- Looks like a pair of small track rollers on a common link; silver, on the black side of a toy robot. Purely for show, and fixed.
- Seat: two moulded rings on a flat face, 8.4 mm between centres. Each is 5.0 mm outside at the foot, 4.8 at the top and 1.6 high.
- Room, from the midpoint between the rings: a lip runs 4.2 mm below; a panel 1 mm high starts 5.2 above; a large wheel's edge is 10 to one side; the next such pair is centred 18 to the other.
- Nothing may stand more than 4.5 mm off the face.
- Children must not be able to pick it off.
- Volume: 800,000 a year, used indoors.

Two wheels and their link are one moulding, so there is one piece to spray and place instead of three. ABS suits both the silver paint and the cement; the back is masked to keep paint out of the joint.

Each wheel is a 7.3 mm cap with a 1.1 mm rim that fits over its ring with 0.05 all round. It reaches 3.65 below the centreline, inside the lip at 4.2. Two rings already keep it from turning, so no key is needed.

The wheels are 3.3 high. The link runs across them up to 4.1, 0.8 prouder, so that it reads as a separate bar in front. Its underside lies 1.9 off the face, above the 1.7 mm deep hollows, and so it never fouls the rings.

The link rises to a rounded point 4.9 above the centreline, just short of the panel. Three dimples, 1 mm across and 0.5 deep, suggest pivots.

The wheels narrow away from the face. If they did so under the link too, the gap between them would widen from 1.1 at the face to 1.2 and trap the mould's core by 0.05 on each side. So their sides under the link lean the other way by 1°, and the gap narrows to 1.03 there. These leaning patches end at the link's outline, with edges at 3°, along which the mould's halves close on each other. Upright sides of the link would drag in the mould, so they have 1° of draft, or 0.04 over their height.

CAD program (FreeCAD, mm):

```python
"""Bogie."""

import math
import FreeCAD as App
import Part
from FreeCAD import Vector

SIDES = 1, -1  # the two wheels, along x
WIDTH = 125
POD_OUTER_FACE = 58.4
BOGIE_DISH = 0.5
BOGIE_DROP = 0.8
BOGIE_D = 7.3
BOGIE_SPAN = 8.4
BOGIE_LINK_H = 2.2
BOGIE_DRAFT = 1  # of the link, and of the wheels' sides under it
SHUT_OFF = 3  # lean of the edges along which the mould's halves close on each other
TRIM_H = WIDTH / 2 - POD_OUTER_FACE
BOGIE_LINK_Z = TRIM_H - BOGIE_LINK_H  # the link's underside
TRIM_WALL = 1.1
TRIM_TAPER = 0.1
Z_AXIS = Vector(0, 0, 1)


def step(start, length, angle):
    return Vector(start[0] + length * math.cos(math.radians(angle)), start[1] + length * math.sin(math.radians(angle)), 0)


def hull(circles, grow=0):
    """The band round circles (u, v, radius), given anticlockwise."""
    pairs = list(zip(circles, circles[1:] + circles[:1]))
    normals = [math.degrees(math.atan2(b[1] - a[1], b[0] - a[0]) - math.acos((a[2] - b[2]) / math.dist(a[:2], b[:2]))) for a, b in pairs]
    edges = []
    for k, (a, b) in enumerate(pairs):
        start, end = normals[k - 1], normals[k]
        arc = [step(a, a[2] + grow, t) for t in (start, start + (end - start) % 360 / 2, end)]
        edges += [Part.Arc(*arc).toShape(), Part.LineSegment(arc[2], step(b, b[2] + grow, end)).toShape()]
    return Part.Wire(edges)


def turned(points):
    """The solid that a closed profile (radius, z) sweeps round the z axis."""
    profile = [Vector(r, 0, z) for r, z in points]
    return Part.Face(Part.makePolygon(profile + profile[:1])).revolve(Vector(0, 0, 0), Z_AXIS, 360)


BOGIE = (BOGIE_D, TRIM_H - BOGIE_DROP, BOGIE_DISH)


def wheel_face(kind, hub_d):
    """A dished wheel with a raised hub, hollow behind."""
    d, high, dish = kind
    r, web = d / 2, high - dish
    return turned([(0, web - TRIM_WALL), (r - TRIM_WALL - TRIM_TAPER, web - TRIM_WALL), (r - TRIM_WALL, 0), (r, 0), (r - 0.08, high - 0.3), (r - 0.35, high), (r - 1.1, high),
                   (r - 1.1 - dish * 0.6, web), (hub_d / 2, web), (hub_d / 2 - 0.3, web + dish * 0.7), (0, web + dish * 0.85)])


def bogie_link(start, end, lean):
    """The link's outline as a solid between two heights. It narrows upward, and is of true size at the link's underside."""
    lofts = []
    for circles in ([(BOGIE_SPAN / 2, 0, 1.7), (-BOGIE_SPAN / 2, 0, 1.7)], [(1.2, 0, 1.6), (0, 3.1, 1.8), (-1.2, 0, 1.6)]):
        rows = [hull(circles, (BOGIE_LINK_Z - z) * math.tan(math.radians(lean))).translated(Vector(0, 0, z)) for z in (start, end)]
        lofts.append(Part.makeLoft(rows, True, True))
    return lofts[0].fuse(lofts[1]).removeSplitter()


def core_side():
    """A wheel's rim that widens upward, for the part under the link, where the mould's core leaves toward the face."""
    r, inner = BOGIE_D / 2, (BOGIE_D - TRIM_WALL) / 2
    return turned([(inner, 0), (r, 0), (r + BOGIE_LINK_Z * math.tan(math.radians(BOGIE_DRAFT)), BOGIE_LINK_Z), (inner, BOGIE_LINK_Z)])


ends = [(s * BOGIE_SPAN / 2, 0) for s in SIDES]
under_link = bogie_link(0, BOGIE_LINK_Z, SHUT_OFF)
parts = []
for x, _ in ends:
    # the wheel's seam lies under the link, the rim's seam on the side that is cut away
    inward = 180 if x > 0 else 0
    wheel = wheel_face(BOGIE, 2.4).rotated(Vector(0, 0, 0), Z_AXIS, inward)
    rim = core_side().rotated(Vector(0, 0, 0), Z_AXIS, inward + 180)
    parts.append(wheel.translated(Vector(x, 0, 0)))
    parts.append(rim.translated(Vector(x, 0, 0)).common(under_link))
link = bogie_link(BOGIE_LINK_Z, TRIM_H, BOGIE_DRAFT)
bogie = link.multiFuse(parts).removeSplitter()
for x, y in ends + [(0, 3.1)]:
    bogie = bogie.cut(Part.makeCylinder(0.5, 0.5, Vector(x, y, TRIM_H - 0.5)))

result = bogie
Part.show(result)
```
